The plate ties together the chassis of a small tracked toy that a child builds by hand, 30,000 a year. Measured from the plate's centre, two side rails press onto it from above along x = ±20 mm, four stud places each at y = ±4 and ±12, and two cross bricks along y = ±12, at x = ±4 and ±12. Their sockets are 4.8 mm across and 2.1 mm deep, and each stud should hold with about 4 N. Wheels turn beyond x = ±24.2 and motors lie beyond y = ±16.1; the ground is 6 mm below the rails' undersides and must be cleared by 2 mm. Loose plates are also sold for other builds on the 8 mm grid, with studs 4.88 mm across and 1.7 mm high.

The wheels and motors leave room for 6 x 4 studs, so the outline is 47.8 x 31.8 mm. At the system's plate height of 3.2 mm it stays 2.8 mm off the ground. I mould it in ABS, which is stiff and springs enough for a press fit.

Sixteen of the 24 studs hold rails and cross bricks; the rest serve other builds. A 4.88 mm stud in a 4.8 mm socket touches the flat walls along lines, which keeps the force low enough for a child. The underside is hollow to 2.1 mm, with 1.5 mm walls and fifteen tubes of 6.5 mm that grip studs from below. These gripping faces have no draft; the outer sides have 0.6 degrees. That leaves a 1.1 mm roof, which the tubes stiffen.

The part in CadQuery (millimetres):

```python
"""Floor plate."""

import math
import cadquery as cq

PITCH = 8
GAP = 0.2  # every outline is this much under the grid
PLATE = 3.2
STUD_D = 4.88
STUD_H = 1.7
STUD_EDGE = 0.15
SOCKET = 4.8  # flat walls, tubes and pegs touch a stud along lines: about 4 N a stud
SEAT = 2.1  # depth of the gripping faces, which have no draft
TUBE_D = PITCH * math.sqrt(2) - SOCKET
TUBE_BORE = 4.6
DRAFT = 0.6

along = 6
across = 4

plate = (
    cq.Workplane("XY")
    .rect(along * PITCH - GAP, across * PITCH - GAP)
    .extrude(PLATE, taper=DRAFT)
)

room = (
    cq.Workplane("XY")
    .rect((along - 1) * PITCH + SOCKET, (across - 1) * PITCH + SOCKET)
    .extrude(SEAT)
)

tubes = (
    cq.Workplane("XY")
    .rarray(PITCH, PITCH, along - 1, across - 1)
    .circle(TUBE_D / 2)
    .circle(TUBE_BORE / 2)
    .extrude(SEAT)
)

studs = (
    cq.Workplane("XY", origin=(0, 0, PLATE))
    .rarray(PITCH, PITCH, along, across)
    .circle(STUD_D / 2)
    .extrude(STUD_H)
    .faces(">Z")
    .edges()
    .chamfer(STUD_EDGE)
)

result = plate.cut(room).union(tubes).union(studs)
```
